Our 147 g robot has to climb a 10 degree ramp on painted board and smooth tabletops. On the ramp each drive wheel carries about 0.35 N and has to pull 0.2 N, the drag of the tail caster included. Please design the tyre.

The rim is hard plastic, 29 mm in diameter and 7 mm wide. At mid-width it has a bead 0.7 mm high, 2.4 mm wide at the foot and 1.2 mm at the top. On the rim, the outside diameter should lie between 34 and 35.5 mm, because the chassis is levelled for that. Beside the wheel there is room for a width of up to 9 mm. The tyre goes on by hand and must not creep or walk off when the wheel is held and the servo stalls at 0.09 N m. 40,000 a year, two to a robot.

The ramp asks for a friction of 0.2 / 0.35, or nearly 0.6. Silicone should give that on clean, smooth surfaces, and it stretches over the bead without tools. It is pressed in a closed mould that parts at mid-width, and strips off the core's bead as it will later stretch over the rim's.

The bore is 28.2 mm, 0.8 mm under the rim, which is nearly 3% of stretch to grip with. Moulded at 34.5 mm outside, the tyre grows to about 35.2 mm on the rim. A groove matching the bead stops it walking sideways. Whether it creeps at stall needs a test.

It is 7.5 mm wide, so it covers the rim's edges by 0.25 mm a side. The wall is about 3 mm thick, and 2.2 mm shoulders round the tread. Across the tread run 96 grooves, 0.45 mm wide and 0.25 mm deep, which leaves fine ribs at a pitch of 1.1 mm.

CAD program (CadQuery, mm):

```python
"""Tyre."""

import cadquery as cq

WHEEL_D, TYRE_W, TYRE_SHOULDER = 34.5, 7.5, 2.2
TREAD_RIBS, TREAD_GROOVE, TREAD_DEPTH = 96, 0.45, 0.25
RIM_D = 29
BEAD_W, BEAD_H = 2.4, 0.7  # the bead that keeps the tyre on its rim
TYRE_STRETCH = 0.8  # on the diameter

bore = (RIM_D - TYRE_STRETCH) / 2
tyre = (
    cq.Workplane("XZ")
    .moveTo(bore, -TYRE_W / 2)
    .lineTo(WHEEL_D / 2 - TYRE_SHOULDER, -TYRE_W / 2)
    .tangentArcPoint((TYRE_SHOULDER, TYRE_SHOULDER), relative=True)
    .lineTo(WHEEL_D / 2, TYRE_W / 2 - TYRE_SHOULDER)
    .tangentArcPoint((-TYRE_SHOULDER, TYRE_SHOULDER), relative=True)
    .lineTo(bore, TYRE_W / 2)
    .lineTo(bore, BEAD_W / 2)
    .lineTo(bore + BEAD_H, BEAD_W / 4)
    .lineTo(bore + BEAD_H, -BEAD_W / 4)
    .lineTo(bore, -BEAD_W / 2)
    .close()
    .revolve(360, (0, 0, 0), (0, 1, 0))
)
grooves = (
    cq.Workplane("XY")
    .polarArray(WHEEL_D / 2, 180 / TREAD_RIBS, 360, TREAD_RIBS)
    .rect(2 * TREAD_DEPTH, TREAD_GROOVE)
    .extrude(TYRE_W / 2, both=True)
)

result = tyre.cut(grooves)
```
